At the output of a small robot joint, this part holds a crossed roller bearing's outer ring in place and carries the seal that keeps coolant out. Measured inward from the joint's seam, the bearing's face is at 5 mm, 65 across, 0.1 proud of the 77.7 mm sleeve around it, while its inner ring, 51.5 across, turns; the housing's mouth is 78, a 46 x 52 x 3 lip seal has to sit ahead of the bearing, and the next link turns just outside the seam. Eight M2.5 threads wait in the housing at 17, on a 71 circle with one 6 degrees off pitch, reached through the sleeve; the joint tilts the bearing with up to 28 N m, and we make 300 a year.

One ring can do both jobs. I turn it from thick 6061 tube, 77.7 across to match the sleeve and 4.5 thick, so that it ends 0.5 inside the seam.

Its back face presses on the bearing's outer ring, which stands 0.1 proud, so the screws' force goes there before the sleeve. The bore is 52: it seats the seal, and it clears the turning inner ring by 0.25 a side. A 1 mm lip of 48 bore at the front keeps the seal from walking out.

The seal closes only the bore, though. The rim stands 0.15 a side clear of the housing's mouth and the screw holes are open, so with the seal alone coolant would creep behind the ring, and through the 0.1 gap at the sleeve to the bearing. I therefore have both closed at fitting with neutral-cure silicone, as the acid kind could rust the bearing. Each screw gets a smear under its head. Once all are tight, a bead is pressed into the rim's gap all round, where the front chamfer gives it room, and wiped flush with the face, clear of the next link. It has to be cut before the joint is opened again.

Eight M2.5 screws go through the ring and the sleeve into the housing, so one set holds everything. At 28 N m the most loaded one sees about 4 x 28 / (8 x 0.071) = 200 N, little for a hard M2.5. The heads are sunk 2.5, flush with the face, as the next link passes close by. The odd hole follows the housing's.

CAD program (CadQuery, mm):

```python
"""Wrist bearing ring."""

import math
import cadquery as cq

SEAM = 0.5  # each side of a turning seam
mouth = 78
ring, ring_pcd, ring_screws, ring_screw = 4.5, 71, 8, (2.5, 20)
seal = (46, 52, 3)
CLOCKING = 6  # one screw stands so many degrees off its pitch, so the ring fits one way only
z_roller = SEAM + ring
CLEARANCE = 2.9
HEAD = 4.5

bore_r = (seal[0] + 2) / 2
seat_r = seal[1] / 2
rim_r = (mouth - 0.3) / 2

# the rim's front chamfer takes a bead of silicone at fitting
part = (
    cq.Workplane("XZ")
    .polyline([
        (bore_r, SEAM),
        (rim_r - 0.5, SEAM),
        (rim_r, SEAM + 0.5),
        (rim_r, z_roller - 0.5),
        (rim_r - 0.5, z_roller),
        (seat_r + 0.3, z_roller),
        (seat_r, z_roller - 0.3),
        (seat_r, SEAM + 1),
        (bore_r, SEAM + 1),
    ])
    .close()
    .revolve(360, (0, 0), (0, 1))
)

angles = [180 / ring_screws + 360 * k / ring_screws for k in range(ring_screws)]
angles[-1] += CLOCKING
places = [
    (ring_pcd / 2 * math.cos(math.radians(a)), ring_pcd / 2 * math.sin(math.radians(a)))
    for a in angles
]

front = cq.Workplane("XY", origin=(0, 0, SEAM)).pushPoints(places)
holes = front.circle(CLEARANCE / 2).extrude(ring)
counterbores = front.circle(math.ceil(HEAD * 2 + 1) / 4).extrude(ring_screw[0])

result = part.cut(holes).cut(counterbores)
```
